Sixty a year are needed of the moving floor that throws a packed parachute out of a small aeroplane's back. Positions are from the spring's upright axis; heights from the bay's floor.

- Bay: from 55.8 ahead to 66.1 behind the axis, 54.2 wide.
- The canopy, 116 x 52 mm, rests 6.1 above the floor.
- Spring: 22 outside, 19.2 inside, pushing 27 N at the start. Its top is at height 5.1.
- A fixed guide, bore 6.4, runs from 17.4 below the floor to 3.1 above it.
- Stroke 45 mm; the part must then stay in the aircraft, stopped by a 9 mm washer under the guide.
- Two screws in the bay's floor, 22 to each side of the axis, are driven with this part in place.
- A 2.5 mm cord rises 21 behind the axis. Another swings down along the centre line, from the front to 13 ahead of the axis, once the floor is up.

The floor must be light, stiff and guided over 45 mm, so I print plate and stem as one piece in PA12.

The plate is a shallow tray turned upside down, 120.3 x 52.6 mm, which leaves 0.8 mm all round. Its top and skirts are 1 mm thick. Two ribs run the full length just outside the spring, because the spring pushes in the middle while the canopy presses over the whole area.

A low boss of 18.6 mm centres the spring. The 6 mm stem is 67.5 mm long, so at full stroke it still fills the guide's whole 20.5 mm and tips by about 1° at most. A 2.3 mm hole in its end takes the screw that holds the washer.

Three 5.5 mm holes let the screwdriver and the rear cord through. A 5 mm slot, open at the front, receives the other cord, which would otherwise pull the raised plate sideways and bend the stem.

CAD program (FreeCAD, mm):

```python
"""Ejector. The canopy's floor. Its stem runs in the fixed guide, and a washer on the stem keeps it in the aircraft.

Drawn where it lies in the aircraft, x aft and z up: the spring's axis is at x = 324, y = 0, and the bay's floor at z = 106.9.
"""

import FreeCAD as App
import Part
from FreeCAD import Vector

SEAM = 0.3
LOOSE = 0.3
PLY = 3
FRONT_FRAME_X = 264
LINER_X, LINER_HALF, LINER_Z, LINER_WALL = (FRONT_FRAME_X + PLY + SEAM, 391), 28, 106, 0.9
LINER_SCREW = (324, 22)
BRIDLE_SLOT = 5
BRIDLE_X = 345
EJECTOR_SLOT_END = 311
EJECTOR_X, EJECTOR_Z, EJECTOR_T, EJECTOR_PLAY, EJECTOR_STROKE, STEM_D = LINER_SCREW[0], 113, 1, 0.8, 45, 6
SPRING_D = 22
SPRING_WIRE = 1.4
SPRING_LONG = 21
WELL_FLOOR = 1.5


def pad(x, y, z, radius=0):
    """A block between two values on each axis, its upright edges rounded to the radius."""
    block = Part.makeBox(abs(x[1] - x[0]), abs(y[1] - y[0]), abs(z[1] - z[0]), Vector(min(x), min(y), min(z)))
    if radius:
        block = block.makeFillet(radius, [e for e in block.Edges if e.BoundBox.ZLength > 1])
    return block


def boss(d, a, b):
    """A round from point a to point b."""
    a, b = Vector(*a), Vector(*b)
    return Part.makeCylinder(d / 2, (b - a).Length, a, b - a)


SPRING_Z = EJECTOR_Z - EJECTOR_T - SPRING_LONG
STEM_Z = SPRING_Z - WELL_FLOOR - EJECTOR_STROKE


def bridle_slot(end):
    """The way of the front cord, from ahead of the plate aft to the given x."""
    half = BRIDLE_SLOT / 2
    return pad((FRONT_FRAME_X, end), (-half, half), (LINER_Z - 1, 190), 2)


LINER_SCREWS = [(LINER_SCREW[0], side * LINER_SCREW[1]) for side in (1, -1)]

inset, floor, under = LINER_WALL + EJECTOR_PLAY, LINER_Z + LINER_WALL, EJECTOR_Z - EJECTOR_T
x0, x1 = LINER_X[0] + inset, LINER_X[1] - inset
half_width = LINER_HALF - inset

ejector = pad((x0, x1), (-half_width, half_width), (floor, EJECTOR_Z), 3)
inner_half = half_width - EJECTOR_T
ejector = ejector.cut(pad((x0 + EJECTOR_T, x1 - EJECTOR_T), (-inner_half, inner_half), (floor - 1, under), 3 - EJECTOR_T))

ribs = [
    pad((x0, x1), (side * (SPRING_D / 2 + 1), side * (SPRING_D / 2 + 2.5)), (floor, under))
    for side in (-1, 1)
]
spring_boss = boss(SPRING_D - 2 * SPRING_WIRE - 2 * LOOSE, (EJECTOR_X, 0, under - 1.5), (EJECTOR_X, 0, under))  # centres the spring
stem = boss(STEM_D, (EJECTOR_X, 0, STEM_Z), (EJECTOR_X, 0, under))
stem = stem.makeChamfer(0.4, [e for e in stem.Edges if e.CenterOfMass.z < STEM_Z + 0.01])
ejector = ejector.multiFuse(ribs + [spring_boss, stem]).removeSplitter()

ejector = ejector.cut(boss(2.3, (EJECTOR_X, 0, STEM_Z), (EJECTOR_X, 0, STEM_Z + 10.5)))
for x, y in (*LINER_SCREWS, (BRIDLE_X, 0)):
    ejector = ejector.cut(boss(5.5, (x, y, floor), (x, y, EJECTOR_Z)))
ejector = ejector.cut(bridle_slot(EJECTOR_SLOT_END))

result = ejector.removeSplitter()
Part.show(result)
```
